You are designing the base of an optical encoder: it holds a light source under a spinning glass disc and a circuit board above it.

It sits on a steel ring at z = 0 (plus is away from the motor). The ring has a 72 mm bore, true to the shaft, and M3 threads at radius 43, at 30°, 150° and 270°. Screw heads on the same ring, at 90°, 210° and 330°, begin at radius 41.

The disc is 56 mm across, at z = 14.5 to 15.5, on a 16 mm hub that widens to 27 mm from z = 12.5. Its tracks are at radius 23. The light source has a 6 mm body and needs its rim at z = 6, at 0°; two leads go outward from it. The board, 78 mm across, lies at z = 18 on M3 screws at radius 34.5, at 90°, 210° and 330°. Its sensor hangs 0.75 mm from the disc.

A lid of 49 mm inside radius covers it. Up to 100 °C, vibration, some dust. 3,000 a year.

The sensor's 0.75 mm gap depends on the height from seat to board, so seat and post tops are turned faces. Apart from them, the pilot and the holes, all can stay as cast: A380, with the die parting at the seat.

A pilot 2 mm deep fits the ring's 72 mm bore with 0.04 mm of play and centres the light on the tracks. The base is a 3.5 mm plate of radius 39, which stays inside the neighbouring screw heads. Three ears reach out between them to the M3 threads.

Three posts, 7 mm at the top, carry the board at 18 mm. The light source sits in a 6 mm hole through a boss that is 6 mm high. A 22 mm hole in the middle leaves 3 mm round the hub.

A low wall round the disc hinders dust on its way to the tracks. It stands 2.5 mm outside the disc's edge and joins the posts, and a 12 mm gap in it lets the leads out. It doesn't seal: that gap and 2.5 mm under the board stay open.

The part in CadQuery (millimetres):

```python
"""Encoder carrier."""

from math import cos, radians, sin, sqrt, tan
import cadquery as cq

PITCH = {3: 0.5, 4: 0.7, 5: 0.8, 6: 1.0, 8: 1.25, 10: 1.5, 16: 2.0}
TAP_DRILL = {3: 2.5, 4: 3.3, 5: 4.2, 6: 5.0, 8: 6.8, 10: 8.5, 16: 14.0}
CLEARANCE = {3: 3.4, 4: 4.5, 5: 5.5, 6: 6.6, 10: 11.0}
DRILL_POINT = 140
DRILL_PAST = 2  # pitches of drilled hole under a thread
LEAD_IN = 0.5
STOCK = 0.5  # on the machined faces of die castings
FIT = 0.04
CLAMP_BORE = 72  # the steel ring's bore, which takes the pilot
RETAINER_D = 97
CARRIER_R, CARRIER_T, CARRIER_BORE, CARRIER_PILOT_H, CARRIER_SCREW_R, CARRIER_EAR_D, EAR_ANGLES = 39, 3.5, 22, 2, 43, 8, (30, 150, 270)
GUARD_R, GUARD_W, GUARD_H, GUARD_GAP = 31.5, 2, 15.5, 12
POST_R, POST_ANGLES, POST_D, POST_H, POST_THREAD = 34.5, (90, 210, 330), 7, 18, 7.5
TRACK_R = 23
LAMP_D = 6
LAMP_BOSS_D = 11
LAMP_BOSS_H = 6


def polar(r, angle):
    return r * cos(radians(angle)), r * sin(radians(angle))


def ring_of(r, angles, z=0):
    return [(*polar(r, a), z) for a in angles]


def slope(height, angle):
    return abs(height) * tan(radians(angle))


def section(*points):
    """A half section to revolve about Z: points (r, z)."""
    return cq.Workplane("XZ").polyline(points).close()


def cone(r1, r2, height, base):
    return cq.Workplane(obj=cq.Solid.makeCone(r1, r2, height, cq.Vector(*base)))


def drilled_depth(size, thread):
    return thread + DRILL_PAST * PITCH[size]


def blind_hole(d, depth):
    """A drilled hole with its point, from z = 0 downward."""
    return section((0, 1), (d / 2, 1), (d / 2, -depth), (0, -depth - d / 2 / tan(radians(DRILL_POINT / 2)))).revolve()


def tapped_hole(size, thread):
    """A blind thread over its drilled hole, from z = 0 downward."""
    bore = cq.Workplane("XY", origin=(0, 0, 1)).circle(size / 2).extrude(-(thread + 1))
    return blind_hole(TAP_DRILL[size], drilled_depth(size, thread)).union(bore)


def ear_point(angle, along, across):
    """A point of the ear at this angle, along and across its centre line."""
    (x, y), (dx, dy) = polar(along, angle), polar(across, angle + 90)
    return x + dx, y + dy


def carrier_outline(z):
    """The disc with its ears, as one closed wire."""
    half = CARRIER_EAR_D / 2
    root = sqrt(CARRIER_R**2 - half**2)  # where an ear's sides meet the disc
    step = 360 / len(EAR_ANGLES)
    outline = cq.Workplane("XY", origin=(0, 0, z)).moveTo(*ear_point(EAR_ANGLES[0], root, -half))
    for a in EAR_ANGLES:
        outline = (
            outline.lineTo(*ear_point(a, CARRIER_SCREW_R, -half))
            .threePointArc(polar(CARRIER_SCREW_R + half, a), ear_point(a, CARRIER_SCREW_R, half))
            .lineTo(*ear_point(a, root, half))
            .threePointArc(polar(CARRIER_R, a + step / 2), ear_point(a + step, root, -half))
        )
    return outline.close()


def encoder_carrier_casting():
    """As it leaves the die, which parts at the seat."""
    seat, pilot_r = -STOCK, CLAMP_BORE / 2 + 0.4
    carrier = carrier_outline(seat).extrude(CARRIER_T - seat, taper=3)
    pilot = section((pilot_r - 3.6, seat), (pilot_r + 0.2, seat), (pilot_r, -CARRIER_PILOT_H), (pilot_r - 3.3, -CARRIER_PILOT_H))
    carrier = carrier.union(pilot.revolve())
    # The dust guard round the disc, open toward the lamp's leads
    w, lean = GUARD_W / 2, slope(GUARD_H - CARRIER_T, 2.7)
    guard = section((GUARD_R - w - lean, CARRIER_T), (GUARD_R + w + lean, CARRIER_T), (GUARD_R + w, GUARD_H), (GUARD_R - w, GUARD_H))
    carrier = carrier.union(guard.revolve())
    draft = slope(GUARD_H, 3)
    gap = (
        cq.Workplane("XY", origin=(GUARD_R, 0, CARRIER_T))
        .rect(4 * GUARD_W, GUARD_GAP)
        .workplane(offset=GUARD_H)
        .rect(4 * GUARD_W + 2 * draft, GUARD_GAP + 2 * draft)
        .loft()
    )
    carrier = carrier.cut(gap)
    for p in ring_of(POST_R, POST_ANGLES, CARRIER_T):
        carrier = carrier.union(cone(POST_D / 2 + 0.4, POST_D / 2, POST_H + STOCK - CARRIER_T, p))
    carrier = carrier.union(cone(LAMP_BOSS_D / 2 + 0.2, LAMP_BOSS_D / 2, LAMP_BOSS_H - CARRIER_T, (TRACK_R, 0, CARRIER_T)))
    return carrier.cut(cone(CARRIER_BORE / 2, CARRIER_BORE / 2 + 0.4, CARRIER_T - seat, (0, 0, seat)))


CARRIER_PILOT = [((CLAMP_BORE - FIT) / 2 - LEAD_IN, -CARRIER_PILOT_H), ((CLAMP_BORE - FIT) / 2, LEAD_IN - CARRIER_PILOT_H), ((CLAMP_BORE - FIT) / 2, 0), (RETAINER_D / 2, 0)]

machined = section((0, -CARRIER_PILOT_H), *CARRIER_PILOT, (RETAINER_D / 2, POST_H), (0, POST_H)).revolve()
carrier = encoder_carrier_casting().intersect(machined)
top = cq.Workplane("XY", origin=(0, 0, POST_H))
carrier = carrier.copyWorkplane(top).pushPoints(ring_of(CARRIER_SCREW_R, EAR_ANGLES)).hole(CLEARANCE[3])
for p in ring_of(POST_R, POST_ANGLES, POST_H):
    carrier = carrier.cut(tapped_hole(3, POST_THREAD).translate(p))
carrier = carrier.copyWorkplane(top).pushPoints([(TRACK_R, 0)]).hole(LAMP_D)

result = carrier
```
